Electricians bring mains in and one output away through conduit at the rear of a UPS. Design the box that covers those connections.

Datum: case underside, mid-width, rear panel's outer face; x to the right seen from behind, z up. The rear panel ends at z 138. Below it an outlet panel lies 23 mm further in.

- Terminal blocks on the outlet panel, 59 x 22 mm, reaching out to the datum face: input at (148, 45), output at (53, 96).
- M4 threads: rear panel (118, 146.8) and (194.7, 146.8); outlet panel (78, 8.5) and (78, 131).
- Plugs 48 mm across at (6, 37.8) and (-19.8, 91).
- Case side at x 216.
- A sheet liner on the outlet panel parts input from output at x 88. It also shuts the box where its outline steps: at x 88, and at z 66 from x 19 to 37. From z 18 to 74 it is cut back to 5.8 mm outside the datum, which leaves the output conduit's locknut its 13 mm.
- Three conduits from the rear, two for input and one for output: 38 mm hole, 56 mm locknut, 13 mm free inside.

Terminals must be reachable with the conduits in place. Unused holes stay shut. 2,000 a year.

The plugs decide the outline. Beside the lower one the box starts at x 37, and above z 66, where that plug has ended, it widens to x 16. A plain rectangle from x 16 would run into the plug, which reaches x 30.

It is punched from 1.2 mm galvanised steel and bent, with its rear face 20 mm outside the datum. That leaves about 19 mm over the terminals for wires.

Each block faces a window of its own, 97 x 64 mm for the input and 53 x 30 mm for the output, with a tapped collar for a lid's screw. So wiring is done with box and conduits fixed.

The conduit holes are knockouts, slit all round and held by three ties 1.4 mm wide. The two for the input are 60.4 mm apart, which clears two 56 mm locknuts. Flanges and tabs meet the four given threads.

The output conduit's locknut limits the height of the output window. The lid's tongue hooks down 4.3 mm behind the window's lower edge, and the locknut stands up to z 73.9. In a window 36 mm high the tongue would reach z 69.4, 4.5 mm into the nut, and the lid couldn't shut over the live terminals. So the edge lies 6 mm higher, at z 79.7. The tongue then ends at z 75.4, which clears the nut by 1.5 mm, and the window still shows the block's full height. The output lid's designer is asked to raise that lid's lower edge and tongue by the same 6 mm.

The part in CadQuery (millimetres):

```python
"""Wiring box."""

import cadquery as cq

T = 1.2
BEND = 2 * T  # outside radius
COLLAR_H = 1.2  # extruded and tapped collars
UNC6 = 3.5  # the 6-32 thread of NEMA outlets
CLEAR = {3: 3.4, UNC6: 3.8, 4: 4.5, 5: 5.5}
HALF = 216
DECK = 138
STEP = 23
BOX_Y = -20
BOX_X = (16, 37, 88, 198, HALF)  # steps of the outline
BOX_Z = (T, 15, 66, 124, DECK)
KNOCKOUT_D, KNOCKOUTS = 38, [(123.1, 107.6), (183.5, 107.6), (67.3, 45.9)]
SLIT = 1.3
TIE_W = 1.4
TIE_L = 3
INPUT_LID = dict(screw=(153.5, 82.5), w=118, top=-3, low=-68, tab=(20, 10, 7.5), lip=(-56.5, 39.5))
OUTPUT_LID = dict(screw=(52, 117.4), w=57, top=-2.6, low=-33.8, tab=(12.5, 6.8, 5), lip=(-26, 26))  # low keeps the lid's tongue above the locknut

BOX_TOP_SCREWS = [(118, 146.8), (194.7, 146.8)]
BOX_TAB_SCREWS = [(78, 8.5), (78, 131)]
BOX_LID_SCREWS = [INPUT_LID["screw"], OUTPUT_LID["screw"]]


def section(axis, start, end):
    """The workplane across the axis from which a positive extrusion fills start to end."""
    if axis == "x":
        return cq.Workplane("YZ", origin=(start, 0, 0))
    if axis == "y":
        return cq.Workplane("XZ", origin=(0, end, 0))
    return cq.Workplane("XY", origin=(0, 0, start))


def fold(axis, points, start, end):
    """A bent strip along the axis. The points follow one face of the sheet, with the metal on their left."""
    first, corner, last = [cq.Vector(*p) for p in points]
    u, v = (first - corner).normalized(), (last - corner).normalized()
    # a left turn has the points on the outside of the bend
    radius, depth = (BEND, T) if v.cross(u).z > 0 else (BEND - T, -T)
    back_corner, back_radius = corner + (u + v) * depth, radius - depth
    a, b = corner + u * radius, corner + v * radius
    c, d = back_corner + v * back_radius, back_corner + u * back_radius
    back_last, back_first = last + u * depth, first + v * depth
    return (
        section(axis, start, end)
        .moveTo(first.x, first.y)
        .lineTo(a.x, a.y)
        .tangentArcPoint(b, relative=False)
        .lineTo(last.x, last.y)
        .lineTo(back_last.x, back_last.y)
        .lineTo(c.x, c.y)
        .tangentArcPoint(d, relative=False)
        .lineTo(back_first.x, back_first.y)
        .close()
        .extrude(end - start)
    )


def posts(points, d, start, end):
    return section("y", start, end).pushPoints(points).circle(d / 2).extrude(end - start)


def knockout(d, y):
    """The slits round a disc that hangs on three ties."""
    plane = section("y", y, y + T)
    pads = plane.polarArray(d / 2, 30, 360, 3).rect(2 * TIE_L, TIE_W + 2 * SLIT).extrude(T)
    ties = plane.polarArray(d / 2, 30, 360, 3).rect(2 * TIE_L + 2, TIE_W).extrude(T)
    disc = plane.circle(d / 2 - SLIT).extrude(T)
    return plane.circle(d / 2).extrude(T).union(pads).cut(ties).cut(disc)


(x0, x1, x2, x3, x4), (z0, z1, z2, z3, z4), y, b = BOX_X, BOX_Z, BOX_Y, BEND
tab, gap = STEP - T, x2 - BEND
face = [
    (x0 + b, z2), (x1 + b, z2), (x1 + b, z1 + b), (x2, z1 + b),
    (x2, z0 + b), (x3 - b, z0 + b), (x3 - b, z1 + b), (x4 - b, z1 + b),
    (x4 - b, z4 - b), (x2, z4 - b), (x2, z3 - b), (x0 + b, z3 - b),
]
folds = [
    ("x", [(-b, z4), (y, z4), (y, z3)], x2, x4 - b),
    ("x", [(-T, 152.4), (-T, z4), (-10, z4)], 103.7, 200.5),
    ("x", [(y, z2), (y, z0), (STEP, z0)], x2, x3 - b),
    ("y", [(x3 - 10, z0), (x3, z0), (x3, z1 - 0.5)], y + b + 0.5, STEP),
    ("z", [(x3, y), (x4, y), (x4, STEP)], z1 + b, z4 - b),
    ("y", [(x3 - T, z1), (x4, z1), (x4, z1 + 10)], y + b + 0.5, STEP),
    ("x", [(STEP - b, z3), (y, z3), (y, z2)], x0 + b, gap),
    ("x", [(tab, 135.5), (tab, z3), (10, z3)], 70, gap),
    ("z", [(x0, STEP), (x0, y), (x1, y)], z2, z3 - b),
    ("z", [(x1, STEP), (x1, y), (x2, y)], z1 + b, z2 - BEND),
    ("x", [(y, z2), (y, z1), (STEP - b, z1)], x1 + b, gap),
    ("x", [(10, z1), (tab, z1), (tab, 4)], 70, gap),
]

box = section("y", y, y + T).polyline(face).close().extrude(T)
for strip in folds:
    box = box.union(fold(*strip))

box = (
    box.cut(posts(BOX_TOP_SCREWS, CLEAR[4], -T, 0))
    .cut(posts(BOX_TAB_SCREWS, CLEAR[4], tab, STEP))
    .union(posts(BOX_LID_SCREWS, 4 + T, y, y + T + COLLAR_H))
    .cut(posts(BOX_LID_SCREWS, 4, y, y + T + COLLAR_H))
)

for lid in (INPUT_LID, OUTPUT_LID):
    (x, z), (a, c) = lid["screw"], lid["lip"]
    low = lid["low"] - T - b - 0.3
    window = cq.Workplane("XY").box(c - a + 0.6, T, -7.5 - low, centered=False)
    box = box.cut(window.translate((x + a - 0.3, y, z + low)))

slits = knockout(KNOCKOUT_D, y)
for x, z in KNOCKOUTS:
    box = box.cut(slits.translate((x, 0, z)))

result = box
```
